This block hangs under the knee frame of a powered leg and holds a measuring beam that carries the shin. Datum: the frame's underside, z up; y backward from the knee's axis, x sideways from the middle.
- Frame: 54 mm wide, M5 threads at x ±14, y −19 and 20.5. Covers pass beside it at x ±27 down to z −3.
- Beam: top face at z −15, 85 mm long, ends 40 mm wide, middle 50; M5 screws from below at x ±13, y ±37.5. Between y ±32.5 it must be free, with 5 mm above it for a circuit board. From y ±23 to ±32.5 its top lies 1.5 mm lower.
- Under the beam is a coupling on a 51 mm square plate. Its four set screws point front, back and sideways and need a 4 mm key at up to 7° of tilt. Their axes pass x ±28 at z −35.5, and y 45 at z −32.5.
- Proof load: 2,240 N and 187 N·m fore and aft.
- Street splashes. Ten a year.

The moment sets the screws: 187 N·m over the frame's 39.5 mm spacing is 2.4 kN on each upper M5, and over the beam's 75 mm it is 1.25 kN on each lower one. I mill the block from 7075, so the beam's threads can be cut straight into it, 10 mm deep.

It is a box open below. The roof is 9 mm thick at the screws, with a pocket down to 2 mm between them. Ledges at z −15 take the beam's ends, and a further 6 mm of height clears the board. The front ledge's rounded corners reach up to 4.5 mm into the free length, over the lowered part of the beam, so they don't touch it. The side walls are 2 mm, and 1.7 mm beside the beam's front end, because they mainly shield the beam. Above z −4 the block narrows to 53.6 mm, so the covers pass.

Key holes are 14 mm at the sides and 20 mm at the back, where the same tilt moves the key further. At the front, the hollow runs on into the nose, so the key comes in from below. The nose has a sloping face with a shallow pocket.

The model, in build123d:

```python
"""Load cell body. The origin lies on the knee's axis, so the frame's underside is z = -190."""

import math
from build123d import *

CUT = Mode.SUBTRACT


def polar(r, angle, about=(0, 0)):
    return (about[0] + r * math.cos(math.radians(angle)), about[1] + r * math.sin(math.radians(angle)))


def tangents(circles):
    """The angles at which a taut string, running anticlockwise, leaves each circle (u, v, r) for the next."""
    return [math.degrees(math.atan2(b[1] - a[1], b[0] - a[0]) - math.acos((a[2] - b[2]) / math.dist(a[:2], b[:2]))) for a, b in zip(circles, circles[1:] + circles[:1])]


FRAME_X = 27
PITCHES = {2: 0.4, 2.5: 0.45, 3: 0.5, 4: 0.7, 5: 0.8, 6: 1, 8: 1.25}
CLEAR = {2: 2.2, 3: 3.4, 4: 4.5, 5: 5.5, 6: 6.6, 8: 9}
KNEE_BOTTOM = -190
SKIN = 2
CELL_BOTTOM, CELL_BACK, CELL_X, CELL_NECK_X, CELL_STEP, NOSE_X = -236, 45.5, 28.2, FRAME_X - 0.2, -194, 22
NOSE = [(-40, KNEE_BOTTOM), (-62, -214), (-60, CELL_BOTTOM)]
CELL_SHOULDER = [(-27, KNEE_BOTTOM), (-27, -204, 7), (-46, -227, 2), (-46, CELL_BOTTOM)]
NOSE_POCKET, NOSE_BEVEL = (32, 21, 3.5), 2.5
CELL_ROOM_X, CELL_LEDGE, CELL_ROOF = 26.2, -205, -199
KEY_HOLE_D, KEY_HOLE_Z, BACK_KEY_HOLE_D, BACK_KEY_HOLE_Z = 14, -225.5, 20, -222.5  # a hexagon key reaches the set screws at 7 degrees of tilt
BEAM_X = 20
BEAM_Y = 42.5
BEAM_FREE = (23, 32.5)
CELL_SCREWS = [(x, y) for x in (-14, 14) for y in (-19, 20.5)]
BEAM_SCREWS = [(x, y) for x in (-13, 13) for y in (-37.5, 37.5)]


def wrap(*circles):
    """The outline that a taut string takes anticlockwise round circles (u, v, r): r = 0 is a corner, a negative r a hollow."""
    circles, edges = [(*c, 0)[:3] for c in circles], []
    ways = tangents(circles)
    for k, (a, b) in enumerate(zip(circles, circles[1:] + circles[:1])):
        if a[2]:
            sweep = (ways[k] - ways[k - 1]) % math.copysign(360, a[2])
            edges.append(Edge.make_three_point_arc(*(polar(a[2], ways[k - 1] + sweep * t, a) for t in (0, 0.5, 1))))
        edges.append(Edge.make_line(polar(a[2], ways[k], a), polar(b[2], ways[k], b)))
    return Face(Wire(edges))


def corners(*points):
    """The circles that round the corners (u, v, radius) of a polygon."""
    out = []
    for a, p, b in zip(points[-1:] + points[:-1], points, points[1:] + points[:1]):
        come, go = (math.degrees(math.atan2(t[1] - s[1], t[0] - s[0])) for s, t in ((a, p), (p, b)))
        turn = (go - come + 180) % 360 - 180
        r = math.copysign((*p, 0)[2], turn)
        out.append((*polar(r / math.cos(math.radians(turn / 2)), come + turn / 2 + 90, p), r))
    return out


def outline(*points):
    return wrap(*corners(*points))


def oblong(us, vs, r=0):
    return outline((us[0], vs[0], r), (us[1], vs[0], r), (us[1], vs[1], r), (us[0], vs[1], r))


def centred(w, h, r=0, at=(0, 0)):
    return oblong((at[0] - w / 2, at[0] + w / 2), (at[1] - h / 2, at[1] + h / 2), r)


def along_x(sketch, x0, x1, mode=Mode.ADD):
    """Extrudes a side outline from x0 to x1."""
    return extrude(Plane.YZ.offset(min(x0, x1)) * sketch, abs(x1 - x0), dir=(1, 0, 0), mode=mode)


def along_z(sketch, z0, z1, mode=Mode.ADD):
    return extrude(Plane.XY.offset(min(z0, z1)) * sketch, abs(z1 - z0), dir=(0, 0, 1), mode=mode)


def holes(mouths, way, d, depth, sink=0, tapped=False):
    """Holes from their mouths along a way. sink: the 90 degree countersink's diameter; tapped: a blind thread, with its core hole below."""
    core, below = (round(d - PITCHES[d], 1) / 2, 2.5 * PITCHES[d]) if tapped else (0, 0)
    top = [(sink / 2, 0), (d / 2, (sink - d) / 2)] if sink else [(d / 2, 0)]
    profile = [(0, 0), *top, (d / 2, depth), *([(core, depth), (core, depth + below)] if tapped else []), (0, depth + below)]
    tool = Solid.revolve(Face(Wire.make_polygon([(r, 0, z) for r, z in profile])), 360, Axis.Z)
    add([Plane(mouth, z_dir=way) * tool for mouth in mouths], mode=CUT)


def holes_x(spots, d, x0, x1, **how):
    holes([(x0, *s) for s in spots], (x1 - x0, 0, 0), d, abs(x1 - x0), **how)


def holes_z(spots, d, z0, z1, **how):
    holes([(*s, z0) for s in spots], (0, 0, z1 - z0), d, abs(z1 - z0), **how)


NOSE_SLOPE = math.degrees(math.atan2(NOSE[0][1] - NOSE[1][1], NOSE[0][0] - NOSE[1][0]))
NOSE_FACE = Pos(0, *((a + b) / 2 for a, b in zip(*NOSE[:2]))) * Rot(NOSE_SLOPE, 0, 0)
CELL_TOP_POCKET = centred(16, 64, 6.5, (0, 9))


def nose_outline():
    """The nose's slope and front, run on past the top and the bottom."""
    top, low = ([2 * a - b for a, b in zip(end, NOSE[1])] for end in NOSE[::2])
    return outline(top, (*NOSE[1], 4), low, (0, low[1]), (0, top[1]))


def load_cell_block():
    back = [(CELL_BACK, CELL_BOTTOM, 2), (CELL_BACK, KNEE_BOTTOM)]
    with BuildPart() as block:
        along_x(nose_outline(), -NOSE_X, NOSE_X)
        chamfer(block.faces().filter_by(Plane.YZ).edges(), NOSE_BEVEL)
        along_x(oblong((-80, 0), (CELL_BOTTOM, KNEE_BOTTOM)), -NOSE_X, NOSE_X, Mode.INTERSECT)
        along_x(outline(*back, *CELL_SHOULDER), -CELL_X, CELL_X)
        for side in (-1, 1):
            along_x(oblong((-80, 80), (CELL_STEP, KNEE_BOTTOM)), side * CELL_NECK_X, side * CELL_X, CUT)
    return block.part


block, wide, narrow = load_cell_block(), (-CELL_ROOM_X, CELL_ROOM_X), (-BEAM_X - 0.3, BEAM_X + 0.3)
with BuildPart() as cell:
    add(block)
    extrude(NOSE_FACE * centred(*NOSE_POCKET[:2], 3.5), -NOSE_POCKET[2], mode=CUT)
    for reach, front, floor, top in ((BEAM_Y + 0.5, CELL_ROOM_X, CELL_BOTTOM, CELL_LEDGE), (BEAM_FREE[1], CELL_ROOM_X - 1.2, CELL_LEDGE, CELL_ROOF)):
        along_z(oblong(wide, (-front, reach), 6.5) + oblong(narrow, (-reach, 0), 6.5), floor, top, CUT)
    along_z(oblong((-19, 19), (-57, -20), 6.5), CELL_BOTTOM, -215.5, CUT)  # room for the key at the front set screw
    along_z(CELL_TOP_POCKET, KNEE_BOTTOM, CELL_ROOF + SKIN, CUT)
    holes_z(CELL_SCREWS, CLEAR[5], CELL_ROOF, KNEE_BOTTOM)
    holes_z(BEAM_SCREWS, 5, CELL_LEDGE, CELL_LEDGE + 10, tapped=True)
    holes_x([(0, KEY_HOLE_Z)], KEY_HOLE_D, -CELL_X, CELL_X)
    holes([(0, CELL_BACK, BACK_KEY_HOLE_Z)], (0, -1, 0), BACK_KEY_HOLE_D, 5)

result = cell.part
```
